Cables pass along the axis of a robot's rolling forearm, straight through a gearbox whose hollow shaft spins at up to 2,500 rpm. A tube must shield them from that shaft and keep the gearbox's grease away from them. It turns with the forearm, 180° each way.

Positions count backward from the front end of its seat:

- Seat: a 28 mm bore in the forearm's steel hub, 12 mm long. It is the only support.
- Gearbox bore: 29 mm, from 12 to 73 mm. It turns with the forearm up to 25 mm, and spins from there on.
- Shaft seal for 28 mm, in the fixed housing, from 94 to 101 mm. The housing wall ends at 104 mm.
- A flared bush with a 21 mm clear bore will be pressed into the rear end.
- The surface under the seal must last for years of back-and-forth motion.
- Quantity: 150 a year.

Between a 29 mm spinning bore and a bush with 21 mm inside, there is room only for a thin tube, and a seal has to run on it. That calls for steel. C45 can be hardened locally, so I turn the liner from tube, harden and grind the rear end as the seal's track, and blacken it.

It is 104 mm long, which ends it level with the housing wall and 3 mm behind the seal. The front 12 mm are 28.06 mm in diameter, a 0.06 mm press fit in the hub. The rest is 27.95 mm, which leaves about 0.5 mm all round to the spinning shaft.

The bore is 24 mm. That gives the liner a 2 mm wall and leaves 1.5 mm for the bush's. Both ends have chamfers of 0.5 mm, which is enough to lead it into the hub. For the seal's lip the rear one is too small: it leaves an edge of 26.95 mm, where a 28 mm seal wants a slope that starts at about 25.5 mm, and the lip can catch on it and tear. The bore has a chamfer too, which opens it to 25 mm at the end, so such a slope would leave a rim only 0.25 mm wide there, and I keep the small chamfer. The seal must instead be fitted over a thin tapered sleeve, slipped over the liner's rear end and drawn off again before the bush goes in.

The part in CadQuery (millimetres):

```python
"""Cable liner."""

import cadquery as cq

LEAD_IN = 0.5
FIT = 0.05
LINER_D = 28
LINER_BORE = 24
LINER_L = 104

liner = (
    cq.Workplane("XZ")
    .polyline([
        (LINER_BORE / 2, 0),
        (LINER_D / 2 + 0.03, 0),
        (LINER_D / 2 + 0.03, 12),
        ((LINER_D - FIT) / 2, 13),
        ((LINER_D - FIT) / 2, LINER_L),
        (LINER_BORE / 2, LINER_L),
    ])
    .close()
    .revolve(360, (0, 0, 0), (0, 1, 0))
    .faces("<Z or >Z")
    .edges()
    .chamfer(LEAD_IN)
)

result = liner
```
